Each upright of a welded camera bridge ends in a foot that fastens it to a granite plate.

- The upright is a steel tube, 50 mm square, welded to the middle of the foot.
- The granite has two M10 threaded inserts, 25 mm deep, 54 mm in front of the upright's axis and 54 mm behind it.
- Sideways, the granite ends 48 mm outside the upright's axis.
- The top must stay free of raised screw heads.
- The bridge must stand without rocking. Its own load is small, about 80 N a foot.

The shop needs 20 a year.

The foot has to be weldable to the tube and stay flat under two M10 screws, so it is S235 flat bar, milled to 64 x 146 x 12 mm with 5 mm corners. It stands 7 mm out on each side of the tube, which gives the weld a ledge, and ends 16 mm inside the granite's edge.

The screws are countersunk to keep the top clear. Their heads are 22.4 mm across, so they stay 17.8 mm from the tube's face and leave room for the weld. The cone is 5.7 mm deep, and 6.3 mm of straight hole remains below it.

Welding bends a plate of this size. The blank therefore starts thicker: both soles are faced in one plane, and the holes cut, only after the bridge has been welded and stress-relieved.

CAD program (build123d, mm):

```python
"""Bridge foot."""

from functools import cache
from build123d import *

CLEARANCE = {2.5: 2.9, 3: 3.4, 4: 4.5, 5: 5.5, 6: 6.6, 8: 9, 10: 11}
SUNK_HEAD = 2.24  # ISO 10642, times the thread
FOOT_W, FOOT_L, FOOT_T, FOOT_PITCH = 64, 146, 12, 108
CUT = Mode.SUBTRACT
UP, DOWN, TO_LEFT, TO_RIGHT, TO_FRONT, TO_BACK = (0, 0, 1), (0, 0, -1), (-1, 0, 0), (1, 0, 0), (0, -1, 0), (0, 1, 0)
TURNS = {UP: Rot(0, 0, 0), DOWN: Rot(180, 0, 0), TO_LEFT: Rot(0, -90, 0), TO_RIGHT: Rot(0, 90, 0), TO_FRONT: Rot(90, 0, 0), TO_BACK: Rot(-90, 0, 0)}


def facing(way, level, spots):
    """Places on a face that looks along way and lies at level; spots hold the other two coordinates."""
    k = [abs(v) for v in way].index(1)
    return [Pos(*spot[:k], level, *spot[k:]) * TURNS[way] for spot in spots]


def on_face(way, level, spots):
    return Locations(*facing(way, level, spots))


def rod(d, z0, z1, mode=Mode.ADD):
    with Locations((0, 0, (z0 + z1) / 2)):
        Cylinder(d / 2, z1 - z0, mode=mode)


def pad(w, d, r, z0, z1, spots=((0, 0),), mode=Mode.ADD):
    """A boss or pocket with round corners."""
    with BuildSketch(Plane.XY.offset(z0)) as outline:
        with Locations(*spots):
            RectangleRounded(w, d, r)
    extrude(outline.sketch, amount=z1 - z0, mode=mode)


def drilled(d, depth):
    rod(d, -depth, 0, CUT)


def countersunk(m, depth):
    drilled(CLEARANCE[m], depth)
    Cone(m / 2, SUNK_HEAD * m / 2, (SUNK_HEAD - 1) * m / 2, align=(Align.CENTER, Align.CENTER, Align.MAX), mode=CUT)


def pair(half):
    return -half, half


@cache
def make_bridge_foot():
    with BuildPart() as piece:
        pad(FOOT_W, FOOT_L, 5, 0, FOOT_T)
        with on_face(UP, FOOT_T, [(0, y) for y in pair(FOOT_PITCH / 2)]):
            countersunk(10, FOOT_T)
    return piece.part


result = make_bridge_foot()
```
